- One of two striking bars on a combat robot's drum weapon. It hits opponents at about 63 m/s and spins at 19,200 rpm.
- Datum: the spin axis, and mid-length between the two end plates.
- End plates: inner faces 26.65 mm and outer faces 33 mm either side of mid-length. Each has a mortise from 23.1 to 28.5 mm radius, 4.96 mm wide; the ear round it ends at 31.3 mm radius.
- The drum between the plates reaches 21.25 mm radius; a fixed wall stands at 33.2 mm.
- Bar and plates must form a closed frame that holds the drum in.
- It must stay hard at the striking edge, and be cheap to replace.
- Six a year.

A flat bar with a tenon at each end can be cut in one outline. It is 66 mm long over the tenons, which end flush with the plates' outer faces and are welded there.

The body is 8 mm deep, from 23.3 mm radius to 31.3 mm, level with the ears' tips. The 5.2 mm tenons share its inner edge, so the 2.8 mm step faces outward and fits under the ear's end.

Spinning loads the bar with about 33 N/mm. With free ends, that is 230 MPa at mid-length. If the welds hold the ends rigid, the tenon's root sees about 360 MPa. Both are far below the yield of 450 HB wear steel, though the welds soften the steel near them.

The steel is bought hard, as 4.76 mm plate, and cut by laser. Tumbling takes off the burrs, and oil keeps off rust. Corners of 0.5 mm lead the tenons in.

CAD program (OpenSCAD, mm):

```openscad
// Beater bar. Lies flat along x, with the striking edge on +y and a tenon at each end.
//
// x = 0 is mid-length. y = 0 is the inner edge, 23.3 mm from the spin axis, which runs
// along x at y = -23.3, z = 2.38 (half the thickness).

$fn = 96;

BEATER_W = 66;
BEATER_T = 6.35;
BAR_T = 4.76;
BAR_W = 8;
TENON_W = 5.2;
TENON_PLAY = 0.2;  // the welds close the play
TENON_CHAMFER = 0.5;

BODY_L = BEATER_W - 2 * BEATER_T - TENON_PLAY;

// Rectangle centred on x, with its low side on y = 0 and its corners chamfered by c
module chamfered_rect(l, w, c) {
    hull() {
        translate([-l / 2, c]) square([l, w - 2 * c]);
        translate([-l / 2 + c, 0]) square([l - 2 * c, w]);
    }
}

linear_extrude(height = BAR_T)
    union() {
        chamfered_rect(BEATER_W, TENON_W, TENON_CHAMFER);
        translate([-BODY_L / 2, 0]) square([BODY_L, BAR_W]);
    }
```
